- A cart's square bar, 15 to 25 mm thick, rests on this part while a hook holds it from behind.
- Datum: the gripper's tilt pivot; rearward and up are positive.
- Two upright steel sides, 3 mm thick, have inner faces at ±34 and top edges at +19. They form a foot that ends at +23; an upright rises from it ahead of -100.
- Hook: front face at +33. A mounting block for it lies below, from +13 to +23, with its top at +16.
- The pivot's boss is locked by an M5 set screw, driven from straight above.
- A clamp link turns about a boss of 22 diameter at -125, +21. Shut, it rises rearward at 26 degrees, 16 mm deep.
- Loads: 10 kg from the bar; 205 N m about the vertical when a cart snags.
- 300 a year.

The bar needs a flat seat, and the two thin sides need tying together. One plate does both: 3 mm S235, laser-cut to 68 × 123 mm and welded between the sides, level with their top edges.

A snagged cart loads the sides as a pair, one pulled and one pushed: 205 N m over the 71 mm between their middles is 2.9 kN each. The plate joins them into a channel over the whole foot, from the upright to the rear end, so they stay square to each other. Further forward the clamp link's boss is in the way; as it is, the shut link passes about 5 mm above the plate.

At the rear the plate lies on the hook's mounting block, so the bar's 98 N goes straight into solid steel. A 9 mm hole above the pivot lets the set screw and its key through. It lies ahead of even the thickest bar.

CAD program (build123d, mm):

```python
"""Nose plate. The cart's bar lies on it, and it ties the foot's two sides into a channel as far as the upright.
The brief's datum, the tilt pivot, lies here at y = 225, z = -490 (PITCH_2); y points rearward and z up."""

from build123d import *

LIGHT_PLATE = 3
PITCH_2 = (225, -490)
CARRIER_X = 37
CARRIER_Y = (85, 125)
FOOT_Z = (-504, -471)
FOOT_END = 248


def level(z):
    return Plane.XY.offset(z)


def discs(diameter, points):
    with BuildSketch(mode=Mode.PRIVATE) as circles:
        with Locations(*points):
            Circle(diameter / 2)
    return circles.sketch


CUT = dict(mode=Mode.SUBTRACT)

with BuildPart() as plate:
    with BuildSketch(level(FOOT_Z[1])):
        with Locations((0, (CARRIER_Y[1] + FOOT_END) / 2)):
            Rectangle(2 * (CARRIER_X - LIGHT_PLATE), FOOT_END - CARRIER_Y[1])
        add(discs(9, [(0, PITCH_2[0])]), **CUT)
    extrude(amount=-LIGHT_PLATE)

result = plate.part
```
